The seal of a water union is a small ring on a soft copper tube, 8 mm outside with a 1 mm wall. A nut surrounds it: from the nut's back face, an 8.3 mm bore ends at 2 mm, then a 45° seat opens to 11 mm across at 3.35 mm. A male fitting with a conical mouth pushes from the other side. As the nut is tightened the ring must close on the tube, hold water at up to 7 bar, and stay there for good, so that it also keeps the nut from dropping off. Each pump has two, so 2,000 are needed a year.

The ring has to shrink on to the tube without cracking, so I choose C260, a more ductile brass than the free-cutting grades. It is turned and reamed from bar.

The 8.1 mm bore slides over the tube with 0.05 mm all round, so little closing is needed before it grips. Outside it is 10 mm across, which clears the nut's 11 mm bore by 0.5 mm.

Both ends taper over 2 mm to 8.8 mm. The thin lips, 0.35 mm thick, yield first and bite into the tube, while the 2 mm band between them, 0.95 mm thick, stays stiffer. The two ends are alike, so the ring cannot be fitted the wrong way round.

The part in FreeCAD (millimetres):

```python
"""Olive."""

import FreeCAD as App
import Part
from FreeCAD import Vector

OLIVE_R, OLIVE_LIP_R, OLIVE_L, OLIVE_CONE, OLIVE_BORE = 5, 4.4, 6, 2, 8.1  # before crimping
OLIVE = [(OLIVE_LIP_R, OLIVE_L), (OLIVE_R, OLIVE_L - OLIVE_CONE), (OLIVE_R, OLIVE_CONE), (OLIVE_LIP_R, 0)]
profile = [*OLIVE, (OLIVE_BORE / 2, 0), (OLIVE_BORE / 2, OLIVE_L)]

points = [Vector(r, 0, z) for r, z in profile]
face = Part.Face(Part.makePolygon(points + points[:1]))
solid = face.revolve(Vector(0, 0, 0), Vector(0, 0, 1), 360)

result = solid
Part.show(result)
```
